This board is the floor of a sideboard's carcass. Datum: middle of its front edge, upper face; y runs back.

- Sides: inner faces at x = ±584, 375 deep. Each carries two 34 mm connector bolts (y = 37, 325) and two 8 mm dowels (y = 69, 293), all 8 below the datum face.
- Dividers, 16 thick, stand on it at x = ±283 from y = 0 to 364.5, with 8 mm dowels at y = 37 and 325 and screw pilots at y = 101 and 261. Each presses down with about 500 N.
- Two plinth rails, 16 thick, support it at y = 10 and 351, their tops 16 below the datum; dowels at x = 0 and ±448.
- A 5 mm back, centred on y = 367, reaches 5.5 below the datum. It is lowered in from above.
- Door buffers land on the front edge at x = ±290.

Crates weighing 12 kg stand in each outer bay. We need 500 a year.

The sides and rails fix the outline: 1168 x 375 x 16. Veneered MDF stays flat over that length and holds a clean groove.

The back's groove is 5.6 wide and 6 deep, so the panel has 0.6 of side play and 0.5 below it, and 10 mm of board remains. It runs the full length, which needs no stopped ends because the sides cover them.

The cams that catch the sides' bolts are sunk from below, 34 from each end, so the floor of the bays stays clean. The screws into the dividers also come from below, countersunk flush. Dowel holes in the faces are 12 deep and leave 4 mm; those in the ends are 20 deep.

The router drills both faces, and the ends are bored in a jig. The dividers' load needs no thicker board, as each divider spans from rail to rail on its own depth.

CAD program (FreeCAD, mm):

```python
"""Bottom. z = 0 is its underside, so the brief's datum, on the upper face, is at z = 16."""

import FreeCAD as App
import Part
from FreeCAD import Vector

WIDTH = 1200
DEPTH = 400
BOARD = 16
NOSE = 25
PLINTH_YS = (10, 351)  # middles of the two rails
BAY = 550  # between the dividers
CASE_D = DEPTH - NOSE
INSIDE = WIDTH - 2 * BOARD
SIDE_X, DIVIDER_X = INSIDE / 2, BAY / 2  # inner faces
DIVIDER_MID = DIVIDER_X + BOARD / 2
GROOVE_W, GROOVE_D = 5.6, 6  # with room for the lacquer and a thick panel
REAR_Y = CASE_D - BOARD / 2  # middle of the back and its groove
PITCH = 32
ROW_YS = (37, 325)  # rows of cams and divider dowels
DOWEL_D = 8
FACE_HOLE = 12
EDGE_HOLE = 20
CAM_BORE = 15.3
CAM_HOLE = 12.5
CAM_SET = 34
BOLT_HOLE = 8
DOWEL_YS = (ROW_YS[0] + PITCH, ROW_YS[1] - PITCH)
DIVIDER_SCREW_YS = (101, 261)
PLINTH_XS = (-448, 0, 448)
SCREW = 4
CLEARANCE = 0.5  # round a screw's shank
BOTH = (-1, 1)

UP, DOWN = Vector(0, 0, 1), Vector(0, 0, -1)

bottom = Part.makeBox(INSIDE, CASE_D, BOARD, Vector(-SIDE_X, 0, 0))

# groove for the back panel
cuts = [
    Part.makeBox(
        INSIDE, GROOVE_W, GROOVE_D, Vector(-SIDE_X, REAR_Y - GROOVE_W / 2, BOARD - GROOVE_D)
    )
]

# plinth dowels
for x in PLINTH_XS:
    for y in PLINTH_YS:
        cuts.append(Part.makeCylinder(DOWEL_D / 2, FACE_HOLE, Vector(x, y, 0), UP))

for s in BOTH:
    for y in ROW_YS:
        # cams
        cam = Vector(s * (SIDE_X - CAM_SET), y, 0)
        cuts.append(Part.makeCylinder(CAM_BORE / 2, CAM_HOLE, cam, UP))
        # divider dowels
        dowel = Vector(s * DIVIDER_MID, y, BOARD)
        cuts.append(Part.makeCylinder(DOWEL_D / 2, FACE_HOLE, dowel, DOWN))

    # divider screws, heads flush
    for y in DIVIDER_SCREW_YS:
        screw = Vector(s * DIVIDER_MID, y, 0)
        cuts.append(Part.makeCylinder((SCREW + CLEARANCE) / 2, BOARD, screw, UP))
        cuts.append(Part.makeCone(SCREW, 0, SCREW, screw, UP))

    # bolts and dowels in the two ends
    inward = Vector(-s, 0, 0)
    for y in ROW_YS:
        end = Vector(s * SIDE_X, y, BOARD / 2)
        cuts.append(Part.makeCylinder(BOLT_HOLE / 2, CAM_SET, end, inward))
    for y in DOWEL_YS:
        end = Vector(s * SIDE_X, y, BOARD / 2)
        cuts.append(Part.makeCylinder(DOWEL_D / 2, EDGE_HOLE, end, inward))

for tool in cuts:
    bottom = bottom.cut(tool)

result = bottom
Part.show(result)
```
